Under a robot's tow pin we need a seat that holds the pin's lower end. 2,000 a year.

Datum is the top of an 8 mm steel base plate, on the axis of its reamed 25 mm hole. The pin is 15.9 mm in diameter and drops until its tapered tip is 5 mm below the datum. It passes through the drawbar's eye: a 20 mm hole in a round end 52 mm across and 8 thick. The eye normally hangs 14 mm above the datum and shouldn't rub on the seat. It may arrive up to 8 mm low and must then be lifted. When the robot raises its deck, the eye rests on the seat and tilts by 16°.

The pin presses sideways with up to 0.9 kN. The drawbar's guide stands 27 mm from the axis.

The pin slides in and out at every coupling and the drawbar scrapes over the top, so I choose C45, turned from bar and zinc plated.

The seat stands 10.5 mm above the base, 3.5 below a level eye. Its 40 mm rim leaves 7 mm to the guide. From 5.5 mm up it tapers as a cone to a 22 mm flat. An eye that comes in 8 mm low still meets the cone and rides up. The cone slopes at 29°, so an eye resting on the flat can tilt its 16°.

The 16.5 mm bore gives the pin 0.3 mm all round, with a chamfer at its mouth. The spigot is 25.06 mm for a press fit and ends 0.5 mm short of the base's underside.

The part in build123d (millimetres):

```python
"""Eye seat."""

from functools import cache
from math import radians, sin, tan
from build123d import *

DECK_Z = 235
TOW_T = 8
EYE_SEAT_Z = 257


def outline(points):
    """A closed polygon; a third number rounds that corner."""
    corners, edges = [], []
    for before, here, after in zip(points[-1:] + points[:-1], points, points[1:] + points[:1]):
        at = Vector(*here[:2])
        if len(here) == 2 or not here[2]:
            corners.append((at,))
            continue
        u, v = (Vector(*before[:2]) - at).normalized(), (Vector(*after[:2]) - at).normalized()
        half, r = radians(u.get_angle(v)) / 2, here[2]
        corners.append((at + u * (r / tan(half)), at + (u + v).normalized() * (r / sin(half) - r), at + v * (r / tan(half))))
    for here, after in zip(corners, corners[1:] + corners[:1]):
        if len(here) == 3:
            edges.append(Edge.make_three_point_arc(*here))
        if (after[0] - here[-1]).length > 1e-6:
            edges.append(Edge.make_line(here[-1], after[0]))
    return Face(Wire(edges))


def turned(profile, mode=Mode.ADD):
    """Revolves a section of (radius, z) points about the z axis."""
    revolve(Plane.XZ * outline(profile), Axis.Z, mode=mode)


TOW_TOP = DECK_Z + TOW_T
SEAT_CONE, SEAT_TOP = 5, EYE_SEAT_Z - 3.5  # the seat's top stays 3.5 under a level eye


@cache
def make_eye_seat():
    """Takes the pin's tip; its cone lifts an eye that comes in low, and lets it tilt."""
    high, spigot = SEAT_TOP - TOW_TOP, 12.53
    with BuildPart() as part:
        turned([(8.25, 0.5 - TOW_T), (spigot - 0.5, 0.5 - TOW_T), (spigot, 1.5 - TOW_T), (spigot, 0), (20, 0), (20, high - SEAT_CONE), (11, high), (9, high), (8.25, high - 0.75)])
    return part.part


result = make_eye_seat()
```
